A 12 kV indoor circuit breaker has a welded sheet frame, and this is its left end wall. Points are (back from the front, up from the base), in mm.

- The outer face is 292 left of centre. Two M12 bolts come up from below at 260 left, 90 and 365 back.
- In front stands a mechanism box, 168 deep, with its roof's underside at 431. The front is the outer face of its 1.5 cover. Behind that the roof is folded down to 413, with the fold's inner face 10 back. Its back slants from 231 high to the pole shelf, which runs from 208 to 397 back with its top at 69.
- Live terminals above the shelf reach down to 209.5. Earthed metal stays 120 away.
- A 25 shaft enters from outside at (141, 126). Its 47 bearing sits inside.
- A control board takes M4 screws at (35, 207), (35, 379) and (102.5, 293).
- Bosses with 9.8 spigots stand outside at (280, 60) and (346, 60).
- Fitters look in at (234, 46) and (302, 53).
- A hoist lifts 120 kg by both end walls.
- 2,000 a year.

The wall has to close the box, carry a shaft end and the hoist's pull, and keep clear of live terminals. I cut it by laser from 4 mm S235 and fold it once, so it needs no press tool. It is welded into the frame and powder-coated with it.

It is L-shaped. Behind the box it is only 69 mm high, which leaves 209.5 - 69 = 140 mm of air under the terminals. The bolts lie 32 mm inside the outer face, so the foot is folded inward, 52 mm wide.

The shaft's hole is 40 mm, wide enough for the 25 mm shaft and narrower than its bearing. The 32 mm lifting hole has 10 mm of sheet above it. Half of 120 kg is 590 N, and 590 / (2 x 10 x 4) = 7.4 MPa in shear.

Two 10 mm holes locate the bosses for welding, and holes of 12 and 16 mm give the fitters their view. There are also a 28 mm hole and six spare 4.5 mm holes.

The model, in CadQuery:

```python
"""Left side. Its outer face lies on x = 0, and x runs inward; y runs back from the breaker's front, z up from its base."""

import cadquery as cq

SIDE_X = 292
FRAME_T = 4
SHELF_T = 5
TOP_Z, BOX_Y, REAR_Y, SHELF_Z = 435, 168, 397, 69
ROOF_Z, UNDER_Z = TOP_Z - FRAME_T, SHELF_Z - SHELF_T
KNEE_Z, SHELF_Y, HEEL_R = 231, 208, 8  # the back slants from the knee down to the shelf
LIP_Y, LIP_Z = 6, 413
SIDE_FRONT_Y = 2.5
FLANGE_W = 52
FLANGE_RISE = 20
FIXING_X, FIXING_YS = 260, (90, 365)  # from the breaker's centre and front; this side has two of its four M12
LIFT_HOLE, LIFT_D = (132, 405), 32
SIGHT_HOLE, SIGHT_D = (31, 309), 28
ROD_ACCESS, ROD_ACCESS_D, LUG_ACCESS, LUG_ACCESS_D = (302, 53), 16, (234, 46), 12
SPARE_HOLES = [(84, 366), (132, 251), (132, 192), (82, 74), (20, 248), (20, 292)]
SIDE_BOSSES = [(280, 60), (346, 60)]
BOSS_SEAT_D = 10
MAIN = (141, 126)
BEARING_SHOULDER_D = 40
BOARD_SCREWS = [(35, 379), (35, 207), (102.5, 293)]
CLEARANCE = {3: 3.4, 4: 4.5, 5: 5.5, 6: 6.6, 8: 9, 10: 11, 12: 13.5}  # holes for screws, ISO 273 medium


def edge_at(x, y, z):
    return cq.selectors.NearestToPointSelector((x, y, z))


heel_y = SHELF_Y - SHELF_T * (SHELF_Y - BOX_Y) / (KNEE_Z - UNDER_Z)
plate = (
    cq.Workplane("YZ")
    .polyline([
        (REAR_Y, FLANGE_RISE),
        (REAR_Y, SHELF_Z),
        (heel_y, SHELF_Z),
        (BOX_Y, KNEE_Z),
        (BOX_Y, ROOF_Z),
        (LIP_Y + FRAME_T, ROOF_Z),
        (LIP_Y + FRAME_T, LIP_Z),
        (SIDE_FRONT_Y, LIP_Z),
        (SIDE_FRONT_Y, FLANGE_RISE),
    ])
    .close()
    .extrude(FRAME_T)
    .edges(edge_at(FRAME_T / 2, REAR_Y, SHELF_Z)).fillet(4)
    .edges(edge_at(FRAME_T / 2, heel_y, SHELF_Z)).fillet(HEEL_R)
    .edges(edge_at(FRAME_T / 2, LIP_Y + FRAME_T, ROOF_Z)).fillet(FRAME_T)
)

# the bend's inside radius is the sheet's thickness
mid_y = (SIDE_FRONT_Y + REAR_Y) / 2
flange = (
    cq.Workplane("XZ", origin=(0, SIDE_FRONT_Y, 0))
    .polyline([
        (0, FLANGE_RISE),
        (0, 0),
        (FLANGE_W, 0),
        (FLANGE_W, FRAME_T),
        (FRAME_T, FRAME_T),
        (FRAME_T, FLANGE_RISE),
    ])
    .close()
    .extrude(-(REAR_Y - SIDE_FRONT_Y))
    .edges(edge_at(FRAME_T, mid_y, FRAME_T)).fillet(FRAME_T)
    .edges(edge_at(0, mid_y, 0)).fillet(2 * FRAME_T)
)

part = plate.union(flange)

for d, places in (
    (LIFT_D, [LIFT_HOLE]),
    (BEARING_SHOULDER_D, [MAIN]),
    (ROD_ACCESS_D, [ROD_ACCESS]),
    (LUG_ACCESS_D, [LUG_ACCESS]),
    (BOSS_SEAT_D, SIDE_BOSSES),
    (SIGHT_D, [SIGHT_HOLE]),
    (CLEARANCE[4], BOARD_SCREWS + SPARE_HOLES),
):
    part = part.cut(cq.Workplane("YZ").pushPoints(places).circle(d / 2).extrude(FRAME_T))

fixings = (
    cq.Workplane("XY")
    .pushPoints([(SIDE_X - FIXING_X, y) for y in FIXING_YS])
    .circle(CLEARANCE[12] / 2)
    .extrude(FRAME_T)
)

result = part.cut(fixings)
```
